- Fixed on top of a drone motor that turns clockwise seen from above, this part takes a propeller that is changed by hand.
- Datum: the motor's top face and axis.
- Motor: four M3 threads on a 23 mm circle; the shaft's head stands 2 mm proud and is 18 mm across.
- Propeller seat: rests at z = 14. Its spigot is 13.94 mm across and 9 mm long. It has two 3.1 mm holes on a 20 mm circle, for 3 mm pins 14 mm long.
- Hand nut: M32 x 1 over 5 mm, reaching down to z = 7; a 1 mm O-ring inside its 32.2 mm skirt brakes it.
- Propellers for the other direction have their holes on a 22 mm circle. They must not go on.
- Load: 2.5 N m and 69 N of lift, at up to 3,500 rpm.
- Two per aircraft, 120 a year.

Propeller drag on a clockwise rotor pushes the nut anticlockwise, so the thread is left-hand and tightens itself. The part is turned from 6061. The 14 mm centring bore and the 18 mm register for the shaft's head are cut from below in one chucking, so the propeller runs true; thread and top face follow in a second.

Two pins carry the torque: 2.5 N m on a 20 mm circle is 125 N each. They are pressed 7.5 mm deep and stand 6.5 mm proud, more than the 5 mm of thread. A propeller with the wrong holes rests on top of them, and its nut can't catch.

The four M3 screws sink into 6 mm counterbores, with a 3.5 mm floor under their heads, so the top stays flat. The counterbores leave only 0.8 mm of wall at the O-ring's groove. That groove is 30.6 mm across and 2 mm wide, just below the thread, and squeezes the 1 mm cord into 0.8 mm.

The part in FreeCAD (millimetres):

```python
"""Left-hand propeller adapter."""

import math
import FreeCAD as App
import Part
from FreeCAD import Vector

M3_CLEAR = 3.4


def on_arm(heading, r, t=0):
    """The point r out from the axis at a heading in degrees, and t to the left of that line."""
    c, s = math.cos(math.radians(heading)), math.sin(math.radians(heading))
    return (r * c - t * s, r * s + t * c)


def circle_of(diameter, count, start=0):
    return [on_arm(start + 360 * k / count, diameter / 2) for k in range(count)]


PIN_D = 3
DOWEL_SEAT = PIN_D - 0.02
SHAFT_HEAD_D = 18
SHAFT_HEAD_H = 2
ADAPTER_SCREWS = circle_of(23, 4)
ADAPTER_D = 32
ADAPTER_H = 14
ADAPTER_BORE = 14
ADAPTER_FLOOR = 3.5
HUB_THREAD_L = 5
DRIVE_PINS = {1: circle_of(22, 2, 45), -1: circle_of(20, 2, 45)}
DRIVE_PIN_IN = 7.5
HUB_RELIEF_D = 30.6
HUB_RELIEF_L = 2


def half_section(profile):
    """The face that is revolved, from (radius, length) points."""
    points = [Vector(r, 0, z) for r, z in profile]
    return Part.Face(Part.makePolygon(points + points[:1]))


def bore(x, y, diameter, depth):
    """A hole down from the top of the adapter at (x, y)."""
    return Part.makeCylinder(diameter / 2, depth, Vector(x, y, ADAPTER_H - depth))


THREAD_FROM = ADAPTER_H - HUB_THREAD_L
RELIEF_FROM = THREAD_FROM - HUB_RELIEF_L
PROPELLER_ADAPTER = [(SHAFT_HEAD_D / 2 + 0.3, 0), (ADAPTER_D / 2 - 0.3, 0), (ADAPTER_D / 2, 0.3), (ADAPTER_D / 2, RELIEF_FROM), (HUB_RELIEF_D / 2, RELIEF_FROM),
                     (HUB_RELIEF_D / 2, THREAD_FROM), (ADAPTER_D / 2, THREAD_FROM), (ADAPTER_D / 2, ADAPTER_H - 0.7), (ADAPTER_D / 2 - 0.7, ADAPTER_H),
                     (ADAPTER_BORE / 2 + 0.5, ADAPTER_H), (ADAPTER_BORE / 2, ADAPTER_H - 0.5), (ADAPTER_BORE / 2, SHAFT_HEAD_H + 0.3), (SHAFT_HEAD_D / 2, SHAFT_HEAD_H + 0.3), (SHAFT_HEAD_D / 2, 0.3)]
hand = -1

part = half_section(PROPELLER_ADAPTER).revolve(Vector(0, 0, 0), Vector(0, 0, 1), 360)
for x, y in ADAPTER_SCREWS:
    part = part.cut(bore(x, y, 2 * 3, ADAPTER_H - ADAPTER_FLOOR))
    part = part.cut(bore(x, y, M3_CLEAR, ADAPTER_H))
for x, y in DRIVE_PINS[hand]:
    part = part.cut(bore(x, y, DOWEL_SEAT, DRIVE_PIN_IN))
    part = part.cut(bore(x, y, PIN_D - 0.2, DRIVE_PIN_IN + 1))

result = part
Part.show(result)
```
